Please design the skin for the right front corner of a subsea vehicle's hull. The stern's opposite corner takes the same piece, so two a year.

Coordinates: x right from the centreline, y aft, z up from the ground.
- Side panel, from y −780 aft: outside at x 1810, top at z 2700, shoulder radius 520.
- Roof panel, from y −780 aft: up to x 1188, top at z 2700.
- Centre cowl, up to x 390: its section bulges through (y, z) −1250, 1400; −1640, 1700, rounded to 200; and −1000, 2500.
- Skirt below: top at z 1483, front at y −1330.
- Foam inside, with M8 inserts square to its face at (x, z) 480, 2527; 850, 2527; 1300, 2527; 1580, 2122; 1420, 1580; 1620, 1580.

Leave an opening for a later hose near x 1340, z 2200. The skin carries only wash and knocks on deck, in salt water and sun.

The foam backs the front of the skin, which only needs to hold its shape. For two pieces, ABS sheet formed over a plug is enough. The wall is 9.5 nominal, and painted, because ABS ages in the sun.

The shape has to leave the plug and let the sheet stretch. The flank has 3 degrees of draft. The front leans back 23 degrees above z 1850, through a bend of 900. Its edges are rounded to 110, and the bulge that continues the cowl's runs into the front through a blend of 150. The sheet still thins on the deep flank, by my estimate to 2.5 at its foot, which the first forming must confirm. All six screws are on the front.

After forming, the edges are trimmed to leave 6 mm gaps to the cowl, the side and roof panels and the skirt. The M8 screw at x 1300 has a hole of 9, and fixes the skin. The one at x 480, level with it, has a slot of 18 x 9, which keeps the skin from turning about the fixed screw. The other four have holes of 18. A slot of 50 x 40 is routed for the hose.

The gaps and holes are this wide for the sun. ABS grows by about 0.09 mm per metre and degree: 40 degrees of warming moves the skin 4 mm at 1.1 m from the fixed screw. Holes of 9 would give only 0.5, and gaps of 2 would close. The wide holes give 5, and the gaps keep 2 for the neighbours' own growth. All the screws but the one at x 1300 have washers of 30 under their heads, and are only nipped so that the skin can slide.

CAD program (FreeCAD, mm):

```python
"""Right fairing."""

import math
import FreeCAD as App
import Part
from FreeCAD import Vector

BODY_HALF, BODY_TOP, SKIRT_Z, SHOULDER_R = 1810, 2700, 1270, 520
CLEAR = {3: 3.2, 5: 5.5, 6: 6.6, 8: 9, 10: 11, 12: 13.5, 16: 17.5, 20: 22}
UP = Vector(0, 0, 1)
FORE = Vector(0, -1, 0)
RIGHT = Vector(1, 0, 0)


def end_plane(y):
    """For plates that are sketched in (x, z) and grow toward the bow."""
    return App.Placement(Vector(0, y, 0), App.Rotation(RIGHT, 90))


def shifted(at, x=0, y=0, z=0):
    return at * App.Placement(Vector(x, y, z), App.Rotation())


def spots(points, face):
    """Places on a face, each with z out of the material."""
    return [shifted(face, *p) for p in points]


def oblong(u0, u1, v0, v1, radius=0):
    return [(u, v, radius) if radius else (u, v) for u, v in ((u0, v0), (u1, v0), (u1, v1), (u0, v1))]


def outline(corners, inset=0.0):
    """A wire through the convex corners (u, v) or (u, v, radius), drawn in by inset."""
    points = [Vector(c[0], c[1], 0) for c in corners]
    turn = sum(a.x * b.y - a.y * b.x for a, b in zip(points, points[1:] + points[:1]))
    if turn < 0:
        corners, points = corners[::-1], points[::-1]
    edges, ends = [], []
    for k, corner in enumerate(corners):
        before = (points[k] - points[k - 1]).normalize()
        after = (points[(k + 1) % len(points)] - points[k]).normalize()
        inward = (after - before) * (1 / before.cross(after).z)
        tip = points[k] + inward * inset
        if len(corner) > 2:
            radius = corner[2] - inset
            half = before.getAngle(after) / 2
            reach = radius * math.tan(half)
            arc = Part.makeCircle(radius, Vector(0, 0, 0), UP, 180 - math.degrees(half), 180 + math.degrees(half))
            arc.Placement = App.Placement(tip + inward * radius, App.Rotation(UP, math.degrees(math.atan2(inward.y, inward.x))))
            ends.append((tip - before * reach, arc, tip + after * reach))
        else:
            ends.append((tip, None, tip))
    for (start, arc, end), following in zip(ends, ends[1:] + ends[:1]):
        if arc is not None:
            edges.append(arc)
        edges.append(Part.LineSegment(end, following[0]).toShape())
    return Part.Wire(edges)


def slab(corners, thickness, face, inset=0.0):
    solid = Part.Face(outline(corners, inset)).extrude(Vector(0, 0, thickness))
    return solid.transformed(face.toMatrix())


def holes(d, pattern, depth):
    """Drills that run on past both faces of a wall of this depth."""
    drill = Part.makeCylinder(d / 2, 3 * depth, Vector(0, 0, -2 * depth))
    return [drill.transformed(at.toMatrix()) for at in pattern]


SKIN, SEAM, CAP_Y, CAP_DRAFT, BOW_EDGE_R = 9.5, 6, -780, 3, 110  # the seam leaves room for growth in the sun
FRONT_Y, KNUCKLE_Z, RAKE = -1330, 1850, 23
RAKE_FACE = App.Placement(Vector(0, FRONT_Y, KNUCKLE_Z), App.Rotation(RIGHT, 90 - RAKE))  # u across, v up the raked front
RAKE_TOP = RAKE_FACE.multVec(Vector(0, 1100, 0))
BOW_RAKE = [(-500, 900), (FRONT_Y, 900), (FRONT_Y, KNUCKLE_Z, 900), (RAKE_TOP.y, RAKE_TOP.z), (-500, RAKE_TOP.z)]
NOSE_X, NOSE_Y, NOSE_BLEND_R = 650, -850, 150
COWL_HALF = 390
FAIRING_Z = 1489  # a seam above the skirt
SLIDE_D = 18  # lets the skin slide under a washer of 30
HOSE_PORTS = [(1340, 380, 50, 40)]  # u, v, length, width
FAIRING_SCREWS = spots([(480, 740), (850, 740), (1300, 740), (1580, 300)], RAKE_FACE) + spots([(1420, 1580), (1620, 1580)], end_plane(FRONT_Y))


def hull_form(inset):
    """The body's end, run on below the skirt and drafted toward the bow."""
    slope = math.tan(math.radians(CAP_DRAFT))
    back, front = CAP_Y + 20, CAP_Y - 680
    back_grow, front_grow = (back - CAP_Y) * slope, (front - CAP_Y) * slope
    back_r, front_r = SHOULDER_R - inset + back_grow, SHOULDER_R - inset + front_grow
    back_z, front_z = SKIRT_Z - 200 - back_grow, SKIRT_Z - 200 - front_grow
    x, z = BODY_HALF - SHOULDER_R, BODY_TOP - SHOULDER_R
    middle = Part.makeWedge(-x, front, front_z, back_z, -x, x, back, z + front_r, z + back_r, x)
    side = Part.makeWedge(x, front, front_z, back_z, x, x + front_r, back, z, z, x + back_r)
    profile = Part.makePolygon([
        Vector(x, back, z),
        Vector(x + back_r, back, z),
        Vector(x + front_r, front, z),
        Vector(x, front, z),
        Vector(x, back, z),
    ])
    shoulder = Part.Face(profile).revolve(Vector(x, 0, z), FORE, 90)
    others = [part.mirror(Vector(0, 0, 0), RIGHT) for part in (side, shoulder)]
    return middle.multiFuse([side, shoulder] + others).removeSplitter()


def nose_section(inset):
    """The nose's section, which starts at u = 0 once it is drawn in by inset."""
    return [(-inset, 1400), (400, 1400), (790, 1700, 200), (150, 2500), (-inset, 2500)]


def front_rim(body, back):
    """The edges where the front meets the sides and the top."""
    boxes = [(edge, edge.BoundBox) for edge in body.Edges]
    return [edge for edge, box in boxes if box.YMax < back - 1 and box.ZMax > SKIRT_Z and (box.XLength < BODY_HALF or box.ZMin > BODY_TOP - 100)]


def nose_form(inset):
    plane = App.Placement(Vector(NOSE_X, NOSE_Y, 0), App.Rotation(FORE, UP, -RIGHT))
    middle = slab(nose_section(inset), NOSE_X, plane, inset)
    bulge = Part.Face(outline(nose_section(inset), inset))
    end = bulge.revolve(Vector(0, 0, 0), Vector(0, 1, 0), 85).transformed(plane.toMatrix())
    half = middle.fuse(end).removeSplitter()
    return half.fuse(half.mirror(Vector(0, 0, 0), RIGHT)).removeSplitter()


def seam_edges(joined, parts):
    """The edges of a fused shape that lie on the surfaces of all its parts."""
    edges = []
    for edge in joined.Edges:
        middle = Part.Vertex(edge.valueAt((edge.FirstParameter + edge.LastParameter) / 2))
        if all(part.distToShape(middle)[0] < 0.01 for part in parts):
            edges.append(edge)
    return edges


def bow_form(inset):
    """The bow as one solid, inset from its outer face: a raked front with rounded edges and a bulged nose."""
    nose = nose_form(inset)
    side_plane = App.Placement(Vector(-2000, 0, 0), App.Rotation(Vector(0, 1, 0), UP, RIGHT))
    bow = hull_form(inset).common(slab(BOW_RAKE, 4000, side_plane, inset)).removeSplitter()
    bow = bow.makeFillet(BOW_EDGE_R - inset, front_rim(bow, CAP_Y))
    joined = bow.fuse(nose).removeSplitter()
    return joined.makeFillet(NOSE_BLEND_R + inset, seam_edges(joined, (bow, nose)))


def skin_of(form, x0, x1, z0):
    """The skin of a form between these trim lines."""
    trim = slab(oblong(x0, x1, z0, BODY_TOP + 100), 1500, end_plane(CAP_Y - SEAM))
    return form(0).common(trim).cut(form(SKIN))


def hose_ports():
    ports = []
    for u, v, length, width in HOSE_PORTS:
        r = width / 2
        u0, u1 = u - length / 2 + r, u + length / 2 - r
        slot = Part.Wire([
            Part.LineSegment(Vector(u0, v - r, 0), Vector(u1, v - r, 0)).toShape(),
            Part.Arc(Vector(u1, v - r, 0), Vector(u1 + r, v, 0), Vector(u1, v + r, 0)).toShape(),
            Part.LineSegment(Vector(u1, v + r, 0), Vector(u0, v + r, 0)).toShape(),
            Part.Arc(Vector(u0, v + r, 0), Vector(u0 - r, v, 0), Vector(u0, v - r, 0)).toShape(),
        ])
        port = Part.Face(slot).extrude(Vector(0, 0, 120))
        ports.append(port.transformed(shifted(RAKE_FACE, z=-60).toMatrix()))
    return ports


def plain_fairing():
    piece = skin_of(bow_form, COWL_HALF + SEAM, BODY_HALF + 100, FAIRING_Z)
    tools = holes(CLEAR[8], FAIRING_SCREWS[2:3], SKIN)  # the fixed screw
    tools += holes(SLIDE_D, FAIRING_SCREWS[1:2] + FAIRING_SCREWS[3:], SKIN)
    # a level slot keeps the skin from turning about the fixed screw
    tools.append(slab(oblong(-SLIDE_D / 2, SLIDE_D / 2, -CLEAR[8] / 2, CLEAR[8] / 2, 4), 3 * SKIN, shifted(FAIRING_SCREWS[0], z=-2 * SKIN)))
    return piece.cut(tools)


def make_right_fairing():
    return plain_fairing().cut(hose_ports()).removeSplitter()


result = make_right_fairing()
Part.show(result)
```
